Design a cover for a motor driver board that rides on a rover's sloping suspension tube. It keeps falling sand, stones and hands off the board. Technicians must get it off quickly in the yard, lifting it away from the tube.

Datum is the tube's axis: x outboard, y square to the tube and upward, z along it from the board's middle. The tube slopes 24° on level ground. It swings 12° either way on the body, which itself pitches 12° when one wheel climbs its own height, so the slope reaches 48°. The upper end is at +z on half of the covers and at -z on the others.
- Two clamps, 12 mm thick, have outboard faces at x = 35, with M4 threads at y = 54, z = ±70.
- A back plate has its outer face at x = -38 and reaches from y = 45 to 168. It has an M4 nut at y = 160, z = 0.
- The board is 150 mm long. It and its parts fill the space from the plate to x = -5, between y = 67 and 151.
- Cables leave at both ends, which must stay open.

The cover carries no load but knocks. We need eight a year.

Eight covers a year suit a laser-cut blank and a press brake. The material is 1.5 mm 5052-H32, which folds at an inside radius of one thickness without cracking.

One strip, 384 mm wide, makes the whole cover. It rises up the outboard side from y = 45, turns through a 24 mm bevel, crosses the top at y = 172 and ends in a short lip behind the back plate. The width leaves 117 mm over at each end of the 150 mm board, and the ends stay open for the cables.

The slope sets those 117 mm. At 24° + 12° + 12° = 48°, sand or a stone that just misses the top's upper end drifts (172 - 67) × tan 48° = 117 mm in under the cover by the board's lower edge. A 166 mm strip, with 8 mm over at each end, would let it strike the last 109 mm of the board; at 24° it would still be 39 mm. Either end can be the upper one, so both are long and one cover suits every tube. The cables' designer is asked to lay them inside the cover's walls, within x = 35, as far as its ends at z = ±192.

The lip reaches down only to y = 152. That is enough for one 4.5 mm hole over the plate's nut, and the cover still lifts straight off. Two more 4.5 mm holes meet the clamps. Three M4 screws therefore free it, all reached from outside.

The part in build123d (millimetres):

```python
"""Driver cover."""

from build123d import *

X = Vector(1, 0, 0)
Z = Vector(0, 0, 1)
BOTH = (1, -1)
CUT = Mode.SUBTRACT
CLEAR = {2: 2.4, 3: 3.4, 4: 4.5, 5: 5.5, 6: 6.6, 8: 9}
BOX_L = 384  # keeps falling sand off the board on a 48 degree slope
BOX_W = 70
BOX_LOW = 45
BOX_HIGH = 172
BOX_T = 1.5
BOX_PLATE_T = 3
BOX_CLAMPS = (-70, 70)
BOX_SCREW_Y = 54
BOX_LIP_Y = 160


def aim(point, way):
    return Plane(origin=point, z_dir=way).location


def outline(points):
    return Face(Wire.make_polygon(points))


def drill(points, way, d, depth):
    """Holes into a face that looks along way."""
    with Locations(*[aim(p, way) for p in points]):
        Cylinder(d / 2, depth, align=(Align.CENTER, Align.CENTER, Align.MAX), mode=CUT)


def corners(sketch, *points):
    return [sketch.vertices().sort_by_distance(Vector(p))[0] for p in points]


def folded(path, t, width):
    """Sheet along a middle line in xy, bent at an inside radius of one thickness."""
    points = [Vector(p) for p in path]
    ways = [(b - a).normalized() for a, b in zip(points, points[1:])]
    joints = list(zip(points, ways[:1] + ways, ways + ways[-1:]))
    sides = [[(p + Z.cross(u + v) * (s * t / 2 / (1 + u.dot(v))), s * u.cross(v).Z) for p, u, v in joints][::s] for s in BOTH]
    section = outline([p for side in sides for p, _ in side])
    for point, turn in sides[0][1:-1] + sides[1][1:-1]:
        section = section.fillet_2d(t if turn > 0 else 2 * t, corners(section, point))
    extrude(section.moved(Pos(0, 0, -width / 2)), width, dir=Z)


def driver_cover_path():
    out, back, top = (BOX_W + BOX_T) / 2, -(BOX_W + BOX_T) / 2 - BOX_PLATE_T, BOX_HIGH - BOX_T / 2
    return [(out, BOX_LOW), (out, top - 24), (out - 24, top), (back, top), (back, BOX_LIP_Y - 8)]


with BuildPart() as p:
    folded(driver_cover_path(), BOX_T, BOX_L)
    drill([(BOX_W / 2 + BOX_T, BOX_SCREW_Y, z) for z in BOX_CLAMPS], X, CLEAR[4], BOX_T)
    drill([(-BOX_W / 2 - BOX_PLATE_T, BOX_LIP_Y, 0)], X, CLEAR[4], BOX_T)

result = p.part
```
